The body of a brick-built toy animal ends in flat, upright faces. Each needs a rounded edge above and below.

- The piece sits on a row of five studs, 4.82 mm in diameter, 1.7 mm high and 8 mm apart, and owns a cell of 40 × 8 mm.
- At one end it butts against a flat-topped block 25.6 mm high and must continue that surface without a step or kink.
- At the other end it must run out to a thin edge, so that the body looks round.
- Children press it on and pull it off by hand, and it takes knocks when the toy hits furniture.
- Eight per toy, 160,000 a year.

Height and length follow from the block and the studs; the curve is mine. An arc of 29.2 mm radius starts level, 11.2 mm from the block, and falls to a lip of about 1.7 mm at the thin end. Starting level is what avoids the kink. The arc stays high enough near the thin end for the fifth stud to find room under it, so all five studs hold.

Solid ABS 7.8 mm thick would sink and cool slowly. The cap is therefore hollow, with 1.5 mm side walls and a 1.2 mm roof that follows the arc. Round posts between the studs grip them together with the walls, and 1 mm webs tie the posts to the sides.

It is injection moulded curved side up with 0.6 degree draft, and gated under the rim, so the visible face carries no gate mark. The posts are up to 4 mm thick where they meet the 1.2 mm roof, and may draw faint sinks in it, as in other narrow bricks; the first mouldings must show whether they can be seen.

The part in CadQuery (millimetres):

```python
"""End cap."""

import math
import cadquery as cq

PITCH = 8
PLATE = 3.2
SEAM = 0.1  # each face stands this far inside its cell
ROOF = 1.2
DRAFT = 0.6  # degrees
CORE_DRAFT = 1  # degrees, on round cores
SOCKET = 4.8
SEAT = PLATE - ROOF  # the gripping depth, without draft
WEB = 1.0  # ties the posts of narrow bricks to their walls
END_CAP = (8 * PLATE, 9 * PLATE, 1)


def span(studs):
    return studs * PITCH - 2 * SEAM


def lean(high, angle=DRAFT):
    return high * math.tan(math.radians(angle))


def drafted(length, width, high):
    return cq.Workplane("XY").rect(length, width).extrude(high, taper=DRAFT)


def hollow(nx, deep):
    """The room under a narrow brick: its walls and its posts grip the studs below."""
    length, more = (nx - 1) * PITCH + SOCKET, lean(deep + 1 - SEAT, CORE_DRAFT)
    room = (
        cq.Workplane("XY")
        .box(length, SOCKET, SEAT, centered=(True, True, False))
        .union(drafted(length, SOCKET, deep - SEAT).translate((0, 0, SEAT)))
    )
    post = (PITCH - SOCKET) / 2
    core = (
        cq.Workplane("XZ")
        .polyline([(0, 0), (post, 0), (post, SEAT), (post + more, deep + 1), (0, deep + 1)])
        .close()
        .revolve(360, (0, 0, 0), (0, 1, 0))
    )
    web = (
        drafted(WEB + 2 * lean(deep), PITCH, deep + 1)
        .rotate((0, 0, 0), (1, 0, 0), 180)
        .translate((0, 0, deep + 1))
    )
    for i in range(nx - 1):
        x = (i - (nx - 2) / 2) * PITCH
        room = room.cut(core.translate((x, 0, 0))).cut(web.translate((x, 0, 0)))
    return room


def bow_side(nx, high, run, lip, inset):
    """The side view of a curved element whose thin end points to +x, extruded past its width."""
    radius = (run**2 + (high - lip) ** 2) / (2 * (high - lip))
    crest, back, sweep = nx * PITCH / 2 - run, -nx * PITCH / 2 - 1, math.asin(run / radius)

    def on_arc(angle):
        return (
            crest + (radius - inset) * math.sin(angle),
            high - radius + (radius - inset) * math.cos(angle),
        )

    end = on_arc(sweep)
    return (
        cq.Workplane("XZ")
        .moveTo(crest, high - inset)
        .threePointArc(on_arc(sweep / 2), end)
        .lineTo(end[0], -1)
        .lineTo(back, -1)
        .lineTo(back, high - inset)
        .close()
        .extrude(PITCH, both=True)
    )


def bow(nx, curve):
    """A curved slope, one stud wide: a drafted block cut to a side view, and hollowed to a smaller one."""
    high = curve[0]
    room = hollow(nx, high).intersect(bow_side(nx, *curve, ROOF))
    return drafted(span(nx), span(1), high + 1).intersect(bow_side(nx, *curve, 0)).cut(room)


result = bow(5, END_CAP)
```
